Design the housing for the two rotor bearings of a small walking robot. An unbalanced arm sits on the rotor, so the load turns with the shaft and reverses at each step, up to 23 N m.

Heights are from the lower plate's top face:
- Lower plate: 35 mm counterbore, 2 mm deep, with a 27 mm hole through its floor.
- Upper plate: 35 mm bore, from 15.00 mm (within 0.02) to 20 mm. Screws pull the plates together onto blocks of that height; a nut beside them reaches in to 21 mm radius.
- Bearings 17 x 30 x 7, with a 9.5 mm spacer between. The lower one stands on the counterbore's floor.
- A rotor flange turns at 24 mm. A 20.5 mm shaft collar lies below it, and a skirt of 37 mm bore reaches down to 21.5 mm.

The housing must not rock or creep. One a year, indoors.

A load that turns with the shaft runs round the outer rings and would make loose ones creep. The seat is therefore 29.98 mm, a press fit that goes together with the housing warmed.

The same load would work the housing loose between its plates. Its shoulders are 15.08 mm apart against blocks of 15.00, so the screws spring the plates onto it before the blocks take the rest. Both lengths are held to 0.02 mm, which keeps 0.04 mm of nip at the least.

It is turned from 6061 and anodised black. The seat and lower pilot come from one chucking and so share an axis. The pilots are 34.96 mm. The lower one is 1.8 mm long, so that the bearing, and not the housing, reaches the counterbore's floor. A 1.5 mm lip with a 27 mm opening stops the upper ring and ends 1 mm below the turning flange. The 41 mm body clears the nut by 0.5 mm.

The part in build123d (millimetres):

```python
"""Bearing drum."""

from build123d import *

LEAD_IN = 0.5
WINDOW_H = 15
ROTOR_BEARING = (17, 30, 7)  # 6903
DRUM_SEAT_D = ROTOR_BEARING[1] - 0.02  # the arm's load runs round the outer rings, so they sit tight, and the spindle slides in
DRUM_D = 41
DRUM_NIP = 0.04  # each shoulder stands this proud of the blocks: the apex bolts spring the plates onto the drum, so that it neither rocks nor creeps
DRUM_PILOT_D = 35
PILOT_PLAY = 0.04
DRUM_BORE_L = 23.5
DRUM_SUNK = 2  # the lower bearing stands this deep in the lower plate
DRUM_FOOT = DRUM_SUNK - 0.2
DRUM_LIP = 1.5
DRUM_H = DRUM_BORE_L - DRUM_SUNK + DRUM_LIP  # above the lower plate
LIP_D = 27  # abutment of the outer rings
UP = (Align.CENTER, Align.CENTER, Align.MIN)


def rim(part, z, d):
    return part.edges().filter_by(GeomType.CIRCLE).filter_by(lambda e: abs(e.radius - d / 2) < 1e-3 and abs(e.arc_center.Z - z) < 1e-3)


pilot = DRUM_PILOT_D - PILOT_PLAY
with BuildPart() as drum:
    with Locations((0, 0, -DRUM_NIP)):
        Cylinder(DRUM_D / 2, WINDOW_H + 2 * DRUM_NIP, align=UP)
    with Locations((0, 0, -DRUM_FOOT)):
        Cylinder(pilot / 2, DRUM_FOOT + DRUM_H, align=UP)
    Hole(LIP_D / 2)
    with Locations((0, 0, -DRUM_SUNK)):
        Cylinder(DRUM_SEAT_D / 2, DRUM_BORE_L, align=UP, mode=Mode.SUBTRACT)  # seat of two 6903 bearings
    chamfer(rim(drum, -DRUM_FOOT, DRUM_SEAT_D) + rim(drum, -DRUM_FOOT, pilot) + rim(drum, DRUM_H, pilot) + rim(drum, -DRUM_NIP, DRUM_D) + rim(drum, WINDOW_H + DRUM_NIP, DRUM_D), LEAD_IN)

result = drum.part
```
